- Closes the top of a robot's hull, and carries the lower edge of its sheet cover.
- Datum: underside; x from the centreline, y rearward, in mm.
- It rests on M8 bosses: (±109.5, −600), (±219, −600), (0, 617), (±109.5, 617), (±219, 617), and x = ±219 at y = −420, −246, −166, −86, 100, 270, 440. A gasket surrounds the hull's opening, x ±203, y −584 to 602.
- Cover: inside x ±243, y −628 to 632. Its M6 side screws sit 32 up, at y = −560, −330, −200, 40, 300, 560.
- Panel sockets: M22 at (90, 140); M16 at (130, 140), (170, 140), (90, 185), (80, 266), (−56, 230), (−120, 130), (−150, 200), (−110, 200), (±150, 500). M16 vent at (−160, 130).
- A water monitor's foot is clamped on top at y = −246 to −86.
- Weld studs on top: M8 × 16 at (−170, 296), (−82, 296), (−170, 384), (−82, 384) for a camera post (10 kg, centre of mass 0.5 m up, foot 110 square), and at (±58, 412) for a water pipe's saddle; M4 × 10 at (150, −468), (150, −332) for a distribution box.
- Wet; 120 a year.

One folded sheet does both jobs: a flat panel that presses the gasket, and two upright lips that hold the cover. It is 4 mm S355, laser-cut with all its holes and bent twice. There are no corner seams to weld or to leak.

The panel is 484 mm wide and 1,258 long. That leaves 1 mm to the cover all round, so the cover drops over it and its skin springs in under the screws. The lips stand 44 mm above the underside, 12 above the screw line. Their Ø8 holes take M6 weld nuts, because nobody can reach behind the lip once the cover is on.

Bolt holes are Ø9. The bosses stop the panel, so 4 mm has to stay flat between screws, which are at most 219 mm apart, and to carry what stands on the studs. These are welded on after bending, and need no holes into the hull. The camera post stands tallest: a sideways jolt of 2 g turns its foot with 10 × 2 × 9.81 × 0.5 = 98 Nm. If a strip only as wide as the foot took that from bolt line to bolt line, two thirds of it, 65 Nm, would bend the strip at 65,000 / (110 × 4² / 6) = 222 MPa. S355 yields at 355. Socket holes have 0.5 mm of play on the thread. Threads are masked for powder coating.

The part in build123d (millimetres):

```python
"""Deck. z = 0 is the cover's lower edge, 20 above the deck's underside."""

import math
from build123d import *

SIDES = (1, -1)  # left, right
SKIN_T = 4
DECK_TOP = -16
DECK_FRONT, DECK_REAR, DECK_LIP, LIP_PLAY = -627, 631, 24, 1  # the cover drops over the lips, and its skin springs in under the screws
BOLT_LINE = 219
DECK_BOLTS = [(s * x, -600) for s in SIDES for x in (BOLT_LINE / 2, BOLT_LINE)] + [(k * BOLT_LINE / 2, 617) for k in range(-2, 3)] + [(s * BOLT_LINE, y) for s in SIDES for y in (-420, 100, 270, 440)]
CONNECTORS = {"Power": (22, 17, 22), **dict.fromkeys(("Signal", "Motor", "Network", "Antenna"), (16, 12, 15))}  # panel thread, coupling thread, the plug's ring
DECK_LEADS = {"monitor": ("Power", 90, 140), "distributor": ("Signal", 130, 140), "valve": ("Signal", 170, 140), "jet camera": ("Network", 90, 185), "short antenna": ("Antenna", 80, 266),
              "whip": ("Antenna", -56, 230), "driving camera": ("Network", -120, 130), "dome": ("Signal", -150, 200), "dome camera": ("Network", -110, 200),
              "left antenna": ("Antenna", 150, 500), "right antenna": ("Antenna", -150, 500)}
DECK_VENT = (-160, 130)  # lets the hull breathe, and a failing battery blow off
COVER_HALF = 245
COVER_T = 2
COVER_SCREW_Y = (-560, -330, -200, 40, 300, 560)
COVER_SCREW_Z = 12
PAN_Y = -166
BRIDGE_BOLT_PITCH = 80
CLEAR = {3: 3.4, 4: 4.5, 5: 5.5, 6: 6.6, 8: 9, 10: 11, 12: 13.5, 16: 16.5, 22: 22.5}
DOWN = (Align.CENTER, Align.CENTER, Align.MAX)
CUT = Mode.SUBTRACT


def outline(*corners):
    """A face from corners (u, v). A third size rounds the corner; a negative one chamfers it."""
    points, edges = [], []
    for k, corner in enumerate(corners):
        here, size = Vector(corner[:2]), corner[2] if len(corner) > 2 else 0
        back, on = ((Vector(c[:2]) - here).normalized() for c in (corners[k - 1], corners[(k + 1) % len(corners)]))
        half = math.radians(back.get_angle(on)) / 2
        setback = size / math.tan(half) if size > 0 else -size
        crown = here + (back + on).normalized() * (size / math.sin(half) - size) if size > 0 else None
        points.append((here + back * setback, crown, here + on * setback))
    for (start, crown, end), following in zip(points, points[1:] + points[:1]):
        if crown is not None:
            edges.append(Edge.make_three_point_arc(start, crown, end))
        edges += [Edge.make_line(a, b) for a, b in [(start, end)] * (crown is None) + [(end, following[0])] if (a - b).length > 1e-6]
    face = Face(Wire(edges))
    return face if face.normal_at().Z > 0 else -face


def strip(path, t, radius):
    """The section of bent sheet: the path is one face, the metal lies on its left."""
    steps = [(Vector(b) - Vector(a)).normalized() for a, b in zip(path, path[1:])]
    near, far = [], []
    for point, before, after in zip(path, steps[:1] + steps, steps + steps[-1:]):
        turn, mitre = before.cross(after).Z, Vector(0, 0, 1).cross(before + after) * t / (1 + before.dot(after))
        radii = (0, 0) if abs(turn) < 1e-9 else (radius + t, radius) if turn > 0 else (radius, radius + t)
        near.append((*point, radii[0]))
        far.append((point[0] + mitre.X, point[1] + mitre.Y, radii[1]))
    return outline(*near, *reversed(far))


def raised(face, z0, z1, on=Plane.XY, mode=Mode.ADD):
    """Extrudes a face from z0 to z1 above a plane."""
    plane = Plane(on) if isinstance(on, Location) else on
    extrude(plane.offset(z0) * face, z1 - z0, dir=plane.z_dir, mode=mode)


def located(places):
    return Locations(*(p if isinstance(p, Location) else Pos(*p) for p in places))


def holes(places, d, depth):
    """Holes down from each place."""
    with located(places):
        Cylinder(d / 2, depth, align=DOWN, mode=CUT)


def outward(side, x, y, z):
    """A place on the left or right side whose z points away from the hull."""
    return Location(Plane((side * x, y, z), (0, side, 0), (side, 0, 0)))


BRIDGE_BOLTS = [(s * BOLT_LINE, PAN_Y + k * BRIDGE_BOLT_PITCH) for s in SIDES for k in (-1, 0, 1)]


def socket_hole(kind):
    return CLEAR[CONNECTORS[kind][0]]


half, under = COVER_HALF - COVER_T - LIP_PLAY, DECK_TOP - SKIN_T
with BuildPart() as deck:
    raised(strip([(-half, DECK_LIP), (-half, under), (half, under), (half, DECK_LIP)], SKIN_T, 4), -DECK_REAR, -DECK_FRONT, Plane.XZ)
    for points, d in ((DECK_BOLTS + BRIDGE_BOLTS, CLEAR[8]), ([DECK_VENT], CLEAR[16])):
        holes([(*p, DECK_TOP) for p in points], d, SKIN_T)
    for kind, x, y in DECK_LEADS.values():
        holes([(x, y, DECK_TOP)], socket_hole(kind), SKIN_T)
    holes([outward(s, half, y, COVER_SCREW_Z) for s in SIDES for y in COVER_SCREW_Y], 8, SKIN_T)  # for weld nuts

result = deck.part
```
